The microscope's stage needs an upper end stop that a teacher can reset by hand. Take heights from the top of the column. A 2.5 mm plate lies there, tapped M2.5 right through, with a 2 mm lock nut above it. The stage bracket rises underneath in a 10 mm wide slot and must normally be stopped 10.3 mm below the column's top; allow at least 2 mm of adjustment either way.

At that point the stage's upper surface, with its scale, is 18.2 mm above the column's top, and its rear edge is 8.5 mm in front of the screw's axis. The arm's underside is 47 mm up and its front face 11.5 mm behind the axis. A slip clutch limits the bracket's push to 80 N. Indoors; 20,000 a year.

This is a long M2.5 screw that hangs through the plate, with its tip as the stop. The 80 N pushes straight along it: over a thread core of 1.95 mm that is 27 MPa, so low-carbon heading steel is ample. It is extruded from 4 mm wire, the thread is rolled and the piece nickel plated, with hardly any waste.

The wire's full 4 mm is left as the finger grip, 10.5 mm long. It starts 28 mm above the tip, 17.7 mm over the column, so nearly all of it stands clear of the stage's scale, where fingers can reach it. The total length is 38.5 mm, which leaves almost 19 mm under the arm.

The thread runs 18 mm from the tip. Plate and nut use it up to 14.8 mm, so the stop can go 3.2 mm lower, and much further up. Above the thread the shank stays plain.

The part in CadQuery (millimetres):

```python
"""Stop screw. Origin: the middle of its tip, normally 10.3 below the column's top; z points up."""

import cadquery as cq

STOP_SCREW_L = 38.5

result = (
    cq.Workplane("XY")
    .circle(2.5 / 2)
    .extrude(28)
    .faces(">Z")
    .workplane()
    .circle(4 / 2)
    .extrude(STOP_SCREW_L - 28)
    .faces("<Z or >Z")
    .edges()
    .chamfer(0.3)
)
```
